Two servos sit in the sides of a model glider's hollow tail boom, and each needs a mount that can be fitted wholly from outside; 24,000 a year. The boom's wall is 1.1 mm polyethylene, which glue does not hold, with a flat of 41 x 20 mm. A window of 33.6 x 14.6 mm in it narrows to 32.7 mm at the inner face. The servo's case is 23 x 12 mm and goes in through the window. Its lugs are 2 mm thick, with holes 28 mm apart for 2.2 x 9.5 mm screws. The rod pulls along the boom with up to 12.3 N, 16.5 mm above the lugs' underside.

The servo itself can lock the mount. Two rails along the opening bend inward while the frame is pushed into the window, and their barbs spring out 0.5 mm behind the wall. Then the 12 mm case fills the 12.2 mm opening, and the rails can no longer bend back.

Slots in the flange free each rail over 20 mm. The barb is only 3 mm wide, so the window's edge bears on its ends 8.5 mm from the ends of the slot. At 1.1 mm thick the rail then strains by 3 x 1.1 x 0.5 x 11.5 / (8.5² x 14.5) = 1.8 percent, which ABS stands for a few fittings. A barb 10 mm wide would leave 5 mm at each end and 3 x 1.1 x 0.5 x 15 / (5² x 25) = 4.0 percent. ABS yields at 2 to 3 percent, so the rails might stay bent or crack, and the barbs not spring out fully. The barbs' faces slope, so they draw the flange down on the wall.

The flange is 37 x 19 x 1.2 mm and covers the window all round. Two bosses of 4.6 mm reach 6.5 mm into the boom and give the screws 7.5 mm of grip. The rod tips the frame with 12.3 x 17.7 = 218 N mm, about 12 N on the two barbs together.

CAD program (build123d, mm):

```python
"""Servo frame. Snaps into the boom's window from outside; the servo's case then keeps its rails from springing back. z runs into the boom."""

from build123d import *

SIDES = (1, -1)  # the frame's two long sides, each with a rail and its barb
SHELL_WALL = 1.1
SERVO_BODY = (-6, 17, 12)
SERVO_HOLES = (-8.5, 19.5)
FLANGE, FRAME_BOSS = (37, 19, 1.2), (4.6, 1.7, 6.5)  # a tail servo's frame: its flange; its bosses by outside, pilot and length
FRAME_RAIL, FRAME_BARB = (20, 1.1, 3), (3, 0.5)  # its two springy rails: free span, thickness, depth; their barbs: width, narrow to leave the rails room to bend, and reach behind the wall


def across(points, half):
    """A side-view outline (y, z), drawn out to both sides."""
    return Solid.extrude(Face(Wire.make_polygon([(-half, y, z) for y, z in points])), (2 * half, 0, 0))


FRAME_OPENING = (SERVO_BODY[1] - SERVO_BODY[0] + 0.2, SERVO_BODY[2] + 0.2)
WINDOW_CUTTER = (16, FRAME_OPENING[1] + 2 * FRAME_RAIL[1] + 0.2)

(boss, pilot, long), (span, thick, deep), (wide, reach) = FRAME_BOSS, FRAME_RAIL, FRAME_BARB
side, edge, pitch = FRAME_OPENING[1] / 2 + thick, WINDOW_CUTTER[1] / 2, SERVO_HOLES[1] - SERVO_HOLES[0]
with BuildPart() as mount:
    with BuildSketch():
        RectangleRounded(*FLANGE[:2], 2)
        Rectangle(*FRAME_OPENING, mode=Mode.SUBTRACT)
        with GridLocations(1, 2 * side + 1, 1, 2):
            Rectangle(span, 1, mode=Mode.SUBTRACT)
    extrude(amount=-FLANGE[2])
    with BuildSketch():
        with GridLocations(1, 2 * side - thick, 1, 2):
            Rectangle(FRAME_OPENING[0] + 4, thick)
    extrude(amount=deep)
    with BuildSketch():
        with GridLocations(pitch, 1, 2, 1):
            Circle(boss / 2)
    extrude(amount=long, taper=0.6)
    ramp = lambda y: (y, SHELL_WALL + 0.6 * (y - edge))  # it draws the flange down on the wall
    add([across([(s * y, z) for y, z in (ramp(side), ramp(edge + reach), (side, deep))], wide / 2) for s in SIDES])
    with GridLocations(pitch, 1, 2, 1):
        Hole(pilot / 2)

result = mount.part
```
